A pair of levers moves two mould halves apart. A cam pushes each lever's roller, and a spring between the levers brings them back.

Positions from the pivot's axis, mould shut, right-hand lever (x outward, z up):
- pivot: a bush pressed in, 14 mm outside, on a 10 mm pin;
- cam roller, on an M6 screw: x −37.8, z 17.6;
- spring post, 7 mm shank: x 34, z 57;
- driving pin, 8 mm: x −16, z 125.5.

Further needs:
- The lever swings 14.5° in a 10 mm gap between two cams.
- The spring pulls with 145 to 225 N. If a half jams while opening, the roller may see 1,200 N.
- The left lever is the mirror image.
- Needed: 400 a year.

All four points lie in one plane, so a flat plate will do, and turned over it becomes the left lever. I cut it by laser from 8 mm S235, which leaves 1 mm to the cam on each side.

The outline is an eye of 13 mm radius round the pivot, with three tapered arms to eyes of 9, 7 and 9 mm radius. The arms are widest at the pivot, where bending is greatest. In a jam, 1,200 N at the roller becomes about 400 N at the driving pin. Close to the pivot's eye that bends the long arm with 400 × 113 = 45 N m, or about 54 MPa at a width of 25 mm.

A laser hole is too rough for pressed parts, so the seats are drilled and reamed in a jig, and the roller's hole is tapped M6. Zinc plating protects the plate.

CAD program (CadQuery, mm):

```python
"""Mould lever."""

import math
import cadquery as cq

GRIP = 0.02  # what the seat of a bought pin, key or bearing is under size
FOLLOWER_D = 19
SHAFT_Z = 107
CAM_R = 27
LEVER_T = 8
PIVOT_X = 56
PIVOT_Z = 121
BUSH_D = 14
FOLLOWER_RISE = 60  # degrees by which the roller stands over the level of the camshaft, about that shaft's axis
FOLLOWER_AT = (
    (CAM_R + FOLLOWER_D / 2) * math.cos(math.radians(FOLLOWER_RISE)),
    (CAM_R + FOLLOWER_D / 2) * math.sin(math.radians(FOLLOWER_RISE)) + SHAFT_Z,
)
EAR_AT = (90, 178)
LEVER_PIN_AT = (40, 246.5)
LEVER_PIN_D = 8


def link(eye0, eye1):
    """A lever's outline: two circles (x, y, r), joined by their tangents."""
    (x0, y0, r0), (x1, y1, r1) = eye0, eye1
    along = math.atan2(y1 - y0, x1 - x0)
    spread = math.acos((r0 - r1) / math.hypot(x1 - x0, y1 - y0))
    rim = lambda x, y, r, a: (x + r * math.cos(a), y + r * math.sin(a))
    return (
        cq.Workplane("XY")
        .moveTo(*rim(x0, y0, r0, along - spread))
        .lineTo(*rim(x1, y1, r1, along - spread))
        .threePointArc(rim(x1, y1, r1, along), rim(x1, y1, r1, along + spread))
        .lineTo(*rim(x0, y0, r0, along + spread))
        .threePointArc(rim(x0, y0, r0, along + math.pi), rim(x0, y0, r0, along - spread))
        .close()
    )


def lever():
    """The right lever, about its pivot and its middle plane; x points outward and y up. The left one is the same piece turned over."""
    own = lambda p: (p[0] - PIVOT_X, p[1] - PIVOT_Z)
    part = cq.Workplane("XY").circle(13).extrude(LEVER_T / 2, both=True)
    for place, r in ((FOLLOWER_AT, 9), (EAR_AT, 7), (LEVER_PIN_AT, 9)):
        part = part.union(link((0, 0, 13), (*own(place), r)).extrude(LEVER_T / 2, both=True))
    for place, d in (((0, 0), BUSH_D), (own(FOLLOWER_AT), 6), (own(LEVER_PIN_AT), LEVER_PIN_D - GRIP), (own(EAR_AT), 7)):
        part = part.cut(cq.Workplane("XY").moveTo(*place).circle(d / 2).extrude(LEVER_T / 2, both=True))
    return part


result = lever()
```
